A small return spring has to push a rod outward, but the rod's step is too narrow for the spring to sit on. Design the part between them.

With z = 0 at the rod's step and outward positive, the rod is 6.5 mm in diameter below the step and 7.9 above it. The spring is 11 mm outside and 8.6 inside. It is 37 mm long as fitted, with its other end at z = -39, and pushes with 33 to 54 N. A larger spring of 12 mm inside diameter surrounds everything and must not be touched. The part works in clean oil and moves with the rod. 3,000 a year.

The part is a flanged ring, turned complete from free-cutting 11SMnPb30 bar and parted off; at 54 N nothing stronger is needed.

The 6.6 mm bore slides over the shank and leaves a contact ring out to 7.9 mm on the step. That is 14.8 mm², so 3.7 MPa at most. The 2 mm flange gives the spring its 37 mm length. At 10.6 mm in diameter it carries nearly the whole width of the coil and stays 0.7 mm a side clear of the outer spring. An 8.3 mm hub, 2.5 long, centres the coil from inside, so that it does not rub on the rod or on its neighbour.

The part in FreeCAD (millimetres):

```python
"""Collar. Here z = 0 is the face the spring sits on; the rod's step is at z = 2."""

import FreeCAD as App
import Part
from FreeCAD import Vector

COLLAR_D, COLLAR_T, COLLAR_BORE, COLLAR_HUB_D, COLLAR_HUB_L = 10.6, 2, 6.6, 8.3, 2.5


def half_section(*corners):
    """Half the section of a round piece, from (diameter, z) corners."""
    points = [Vector(d / 2, 0, z) for d, z in corners]
    return Part.Face(Part.makePolygon(points + points[:1]))


collar = half_section((COLLAR_BORE, -COLLAR_HUB_L), (COLLAR_HUB_D, -COLLAR_HUB_L), (COLLAR_HUB_D, 0),
                      (COLLAR_D, 0), (COLLAR_D, COLLAR_T), (COLLAR_BORE, COLLAR_T))
collar = collar.revolve(Vector(0, 0, 0), Vector(0, 0, 1), 360)

result = collar
Part.show(result)
```
